The chest of a guide robot is a cover only; a steel column inside carries the loads. It has to come off for service and survive knocks in rental use.

Datum: robot axis, heights above the floor, front -y.
- Below: a waist belt ends at 795, and the cover is round there, 320 mm across. M4 inserts wait at 807, 45 degrees each side of the front.
- Above: a collar starts at 1,215.5; M4 inserts at 1,204, 30 degrees each side.
- Behind: a rear cover meets it at y 0. Its seam screws go into strips bonded inside this cover's side edges, from 840 to 1,110.
- Shoulders at 1,150: 16 mm shafts leave along x at y 0. Drive parts inside reach x ±136, with the ends of 5 mm stop pins 14 above the shafts' axis and 13 ahead of it, and the arms' flat caps start at ±146.
- A screen bracket, 130 wide, from 851 to 1,047, must pass through the chest after the cover is on. Its bolts go in from behind the column.
- White. 120 a year, and no money for steel moulds.

A large, open, curved half shell without steel moulds points to vacuum forming. ABS forms well, takes knocks and paints white. The wall is 3 mm, and the sides lean 1.5 degrees so the shell leaves its form.

The shoulders are the tight spot. At 1,150 the shell is 286 mm wide, so its outside is 3 mm off the arm caps and its inside lies at 140, 4 mm beyond the drives' reach. The stop pins end 14 mm higher, where the shell already closes in, and there about 2.4 mm is left. From the round foot it draws in to a waist near 950, widens again to the shoulders and closes in to the collar.

After forming it is trimmed to 0.3 mm short of the middle plane, which leaves half of an even seam. A half-round notch of 22 mm clears each shaft. The chest window is 140 x 214 mm, centred at 950, so the bracket passes with 5 mm at each side and 8 or more above and below. Four 5 mm holes take M4 screws into the belt's and collar's inserts, so it comes off forwards once the rear cover and then the screen, which is bolted from behind, are off.

The part in CadQuery (millimetres):

```python
"""Torso front."""

import math
import cadquery as cq

SHOULDER_Z = 1150
SHELL = 3
SEAM = 0.3
PAINT_COAT = 0.06
TORSO = [(795.5, -160, 160, -160, 160, 2), (822, -157, 157, -156, 156, 2), (880, -144, 144, -141, 137, 2.1), (950, -138, 138, -130, 123, 2.3),
         (1050, -141, 141, -121, 118, 2.7), (1150, -143, 143, -108, 114, 3), (1215, -133, 133, -97, 108, 2.8)]  # z, x0, x1, y0, y1, n
CHEST_WINDOW = (140, 214, 950)  # width, height, middle
BELT_ANGLES, BELT_SCREW_Z = (-45, 45), 807
COLLAR_ANGLES, COLLAR_SCREW_Z = (-30, 30), 1204


def section(z, x0, x1, y0, n, mid, slope):
    """The front half of the outline at height z: x0 to x1 wide at mid, forward to y0. n: 2 an ellipse, 3 full, 6 nearly square. It leans in from mid by slope, the draft."""
    x, half, high = (x0 + x1) / 2, (x1 - x0) / 2, y0 - mid
    lean = min(slope * abs(high), 0.6 * half)
    turns = [k * math.pi / 400 for k in range(401)]
    rise = [abs(math.sin(t)) ** (2 / n) if 0 < k < 400 else 0 for k, t in enumerate(turns)]
    fine = [cq.Vector(x + (half - lean * r) * math.copysign(abs(math.cos(t)) ** (2 / n), math.cos(t)), mid + high * r, z) for t, r in zip(turns, rise)]
    run = [0]
    for a, b in zip(fine, fine[1:]):
        run.append(run[-1] + (b - a).Length)
    points = [fine[0]]
    for k in range(1, 12):
        s = run[-1] * k / 12
        i = sum(r <= s for r in run) - 1
        points.append(fine[i] + (fine[i + 1] - fine[i]) * ((s - run[i]) / (run[i + 1] - run[i])))
    points.append(fine[-1])
    ways = [cq.Vector(-lean, way * high, 0).normalized() * (run[-1] / 12) for way in (1, -1)]
    curve = cq.Edge.makeSpline(points, tangents=ways, parameters=list(range(13)), scale=False)
    return cq.Wire.assembleEdges([curve, cq.Edge.makeLine(cq.Vector(x0, mid, z), cq.Vector(x1, mid, z))])


def even(rows):
    """Rows at even steps, on curves that pass through the given ones and never overshoot them: a loft through uneven sections bulges."""
    steps = [math.hypot(b[0] - a[0], max(abs(v - u) for u, v in zip(a[1:5], b[1:5]))) for a, b in zip(rows, rows[1:])]
    rates = [[(v - u) / h for u, v in zip(a, b)] for a, b, h in zip(rows, rows[1:], steps)]
    slopes = [rates[0], *([2 * p * q / (p + q) if p * q > 0 else 0 for p, q in zip(a, b)] for a, b in zip(rates, rates[1:])), rates[-1]]
    out, count = [], min(max(round(sum(steps) / 15), 20), 40)
    for i in range(count):
        s, k = i * sum(steps) / (count - 1), 0
        while k < len(steps) - 1 and s > steps[k]:
            s, k = s - steps[k], k + 1
        t, h = s / steps[k], steps[k]
        out.append([(1 + 2 * t) * (1 - t) ** 2 * a + t * (1 - t) ** 2 * h * p + t * t * (3 - 2 * t) * b + t * t * (t - 1) * h * q
                    for a, b, p, q in zip(rows[k], rows[k + 1], slopes[k], slopes[k + 1])])
    return out


def torso_skin(wall=0, past=0.2, draft=1.5):
    """The front half, solid. With wall: the room inside, which runs past the open ends and the seam. It is a little fuller, for an even wall."""
    rows = []
    for k, (z, *sides, n) in enumerate(TORSO):
        a, b = TORSO[max(k - 1, 0)], TORSO[min(k + 1, len(TORSO) - 1)]
        for i in range(1, 5):
            slope = (b[i] - a[i]) / (b[0] - a[0])
            sides[i - 1] += wall * math.hypot(1, slope) * (1 if i % 2 else -1)
        rows.append([z, *sides, n + wall * (n - 2) / 120])
    mid = -SEAM
    if wall:
        rows[0][0] -= past
        rows[-1][0] += past
        mid += past
    rows = even(rows)
    wires = []
    for k, (z, x0, x1, y0, _, n) in enumerate(rows):
        a, b = rows[max(k - 1, 0)], rows[min(k + 1, len(rows) - 1)]
        steep = min(math.hypot(1, max(abs(b[1] - a[1]), abs(b[2] - a[2])) / (b[0] - a[0])), 4)
        wires.append(section(z, x0, x1, y0, n, mid, math.tan(math.radians(draft)) * steep))
    return cq.Solid.makeLoft(wires)


def from_front(radius, angle):
    """The point at that radius, so many degrees round from straight ahead."""
    return radius * math.sin(math.radians(angle)), -radius * math.cos(math.radians(angle))


def on_torso(skin, angle, z):
    """Where a ray from inside leaves the skin, with the plane's normal along the skin's there."""
    ray = cq.Edge.makeLine(cq.Vector(0, 0, z), cq.Vector(*from_front(300, angle), z))
    point = cq.Workplane(obj=ray.intersect(skin)).vertices("<Y").val().Center()
    outside = max(skin.Faces(), key=lambda f: f.Area())
    normal = outside.normalAt(point)
    return cq.Plane(origin=point + normal * PAINT_COAT, xDir=cq.Vector(0, 0, 1).cross(normal), normal=normal)


def make_torso_front():
    skin = torso_skin()
    part = cq.Workplane(obj=skin).cut(cq.Workplane(obj=torso_skin(SHELL)))

    width, height, middle = CHEST_WINDOW
    window = cq.Workplane("XZ", origin=(0, 0, middle)).rect(width, height).extrude(200).edges("|Y").fillet(6)
    shoulders = cq.Workplane("YZ", origin=(0, 0, SHOULDER_Z)).circle(22 / 2).extrude(200, both=True)
    part = part.cut(window).cut(shoulders)

    # the seat of a screw in the torso's foot, which is round there
    seat = on_torso(skin, BELT_ANGLES[0], BELT_SCREW_Z).origin
    radius = math.hypot(seat.x, seat.y)
    belt_screw = (
        cq.Workplane("XY", origin=(0, -radius, BELT_SCREW_Z))
        .transformed(rotate=(85, 0, 0))
        .circle(5 / 2)
        .extrude(6, both=True)
    )
    for angle in BELT_ANGLES:
        part = part.cut(belt_screw.rotate((0, 0, 0), (0, 0, 1), angle))
    for angle in COLLAR_ANGLES:
        part = part.cut(cq.Workplane(on_torso(skin, angle, COLLAR_SCREW_Z)).circle(5 / 2).extrude(6, both=True))
    return part


result = make_torso_front()
```
